- One sheet of one stator tooth. Twelve teeth, 30° each, form the ring round a ten-pole rotor; each tooth is a pack 36 mm long.
- Datum: motor axis, with x along the tooth's middle.
- Rotor: 37.2 mm across, running gap 0.4 mm; about 0.9 T in the gap, 250 Hz at rated speed, 417 Hz at most.
- Housing: bore 56 mm (0/-0.02), shrunk on hot. It presses the twelve teeth together at ±15°, where they must line up.
- Coil: 66 turns, 0.5 mm over the enamel, wound on the single tooth before the ring is closed, over liners 0.15 thick.
- End caps: each has a 1.2 mm peg at x = 26.2 and a hollow, 3.7 x 1.6 and 1.5 deep, centred at x = 22.45.
- The pack must leave its tool as one piece.
- 86.4 million sheets a year.

At 86 million a year only a progressive die makes sense, and it can stack the pack as well. Two half-sheared studs, 1.12 mm in pits of 1.1, lock each sheet to the next. They stand at 21.3 and 23.6 mm, on the tooth's middle.

With studs on every sheet, the die would also lock each pack onto the one before, and they would leave it as one endless bar. So the first sheet of each pack, one in 72, has two 1.1 mm holes right through in place of pits and studs. The next sheet's studs grip in these holes, and nothing reaches into the pack before. Then no stud stands out of the finished pack, and the end cap's hollow stays empty, which does no harm. The program builds both sheets: `result` is the one with studs, `first_sheet` the one with holes.

I use 0.5 mm M400-50A, 72 sheets to a pack. Sheet of 0.35 would halve the eddy losses but need 103.

The tooth is 4.2 mm wide: 0.9 x 19 x 0.386 / 4.2 gives about 1.6 T. The yoke is thinnest at the joint, 2.05 mm, where it runs at about 1.7 T. A wider tooth would take copper room.

No wire has to enter through the slot mouth, so the shoes close it to 1.5 mm. A tongue on one joint and a groove on the other, about 0.4 mm deep with their rounded tips, line up the yokes. The outer radius makes 56.06 mm across, for 0.06 to 0.08 of shrink.

The part in CadQuery (millimetres):

```python
"""Stator lamination."""

import math
import cadquery as cq

FRAME = 60
HALF = FRAME / 2
STATOR_D = 56
SLOTS = 12
SHEET = 0.5
STATOR_BORE, STATOR_SHRINK = 38, 0.06  # with the seat's tolerance, a shrink fit of 0.06 to 0.08
TOOTH_W, TOOTH_SHOE, TOOTH_ROOT, SLOT_MOUTH, SLOT_R = 4.2, 19.9, 25.1, 1.5, 0.25
TONGUE_R, TONGUE_W, TONGUE_H, TONGUE_TIP = 27, 1.1, 0.55, 0.4  # tongue and groove line up the yokes
LOCK_H, LOCK_GRIP, TOOTH_LOCK_D, TOOTH_LOCKS = 0.25, 0.02, 1.1, (21.3, 23.6)  # half-sheared studs lock each sheet to the next
PEG_R = 26.2
PEG_HOLE = 1.3
SLOT_PITCH = 360 / SLOTS


def tan(degrees):
    return math.tan(math.radians(degrees))


def polar(r, degrees):
    return r * math.cos(math.radians(degrees)), r * math.sin(math.radians(degrees))


def turned_by(point, degrees):
    c, s = polar(1, degrees)
    return point[0] * c - point[1] * s, point[0] * s + point[1] * c


def rounded_outline(corners):
    """A sketch through corners (x, y) or (x, y, radius)."""
    points = [c[:2] for c in corners]
    outline = cq.Sketch().polygon(points + points[:1])
    for x, y, radius in [c for c in corners if len(c) > 2]:
        outline = outline.vertices(cq.selectors.NearestToPointSelector((x, y, 0))).fillet(radius).reset()
    return outline


def on_joint(r, side, inset=0.0):
    """A point of the plane where a segment meets its neighbour on that side, moved into the segment by inset."""
    return turned_by((r, -side * inset), side * SLOT_PITCH / 2)


def across_at(along, inset):
    """How far from the tooth's middle the line lies that runs inset inside the joint."""
    return along * tan(SLOT_PITCH / 2) - inset / polar(1, SLOT_PITCH / 2)[0]


def segment_side(side, inner, outer):
    """One side of the segment on +x, from the radius inner to the radius outer; its joint has a tongue on +y and a groove on -y."""
    mouth = SLOT_MOUTH / 2
    slot = [(TOOTH_SHOE, across_at(TOOTH_SHOE, mouth), SLOT_R), (TOOTH_SHOE, TOOTH_W / 2, SLOT_R), (TOOTH_ROOT, TOOTH_W / 2, SLOT_R), (TOOTH_ROOT, across_at(TOOTH_ROOT, 0))]
    tongue = [on_joint(TONGUE_R - TONGUE_W / 2, side), (*on_joint(TONGUE_R, side, -side * TONGUE_H), TONGUE_TIP), on_joint(TONGUE_R + TONGUE_W / 2, side)]
    return [on_joint(math.sqrt(inner**2 - mouth**2), side, mouth), *[(c[0], side * c[1], *c[2:]) for c in slot], *tongue, on_joint(outer, side)]


def segment_outline():
    return rounded_outline(segment_side(-1, STATOR_BORE / 2 - 1, HALF) + segment_side(1, STATOR_BORE / 2 - 1, HALF)[::-1])


def make_stator_lamination(first=False):
    """The first sheet of a pack has holes in place of pits and studs, so that the die doesn't lock it onto the pack before."""
    ring = (
        cq.Workplane("XY")
        .circle((STATOR_D + STATOR_SHRINK) / 2)
        .circle(STATOR_BORE / 2)
        .extrude(SHEET)
        .rotate((0, 0, 0), (0, 0, 1), 180)
    )
    peg_hole = cq.Workplane("XY").center(PEG_R, 0).circle(PEG_HOLE / 2).extrude(SHEET)
    locks = [(along, 0) for along in TOOTH_LOCKS]
    pits = cq.Workplane("XY").pushPoints(locks).circle(TOOTH_LOCK_D / 2).extrude(SHEET if first else LOCK_H)

    sheet = cq.Workplane("XY").placeSketch(segment_outline()).extrude(SHEET).intersect(ring).cut(peg_hole).cut(pits)
    if not first:
        studs = (
            cq.Workplane("XY")
            .workplane(offset=SHEET)
            .pushPoints(locks)
            .circle((TOOTH_LOCK_D + LOCK_GRIP) / 2)
            .extrude(LOCK_H)
        )
        sheet = sheet.union(studs)
    return sheet


first_sheet = make_stator_lamination(first=True)  # one in 72
result = make_stator_lamination()
```
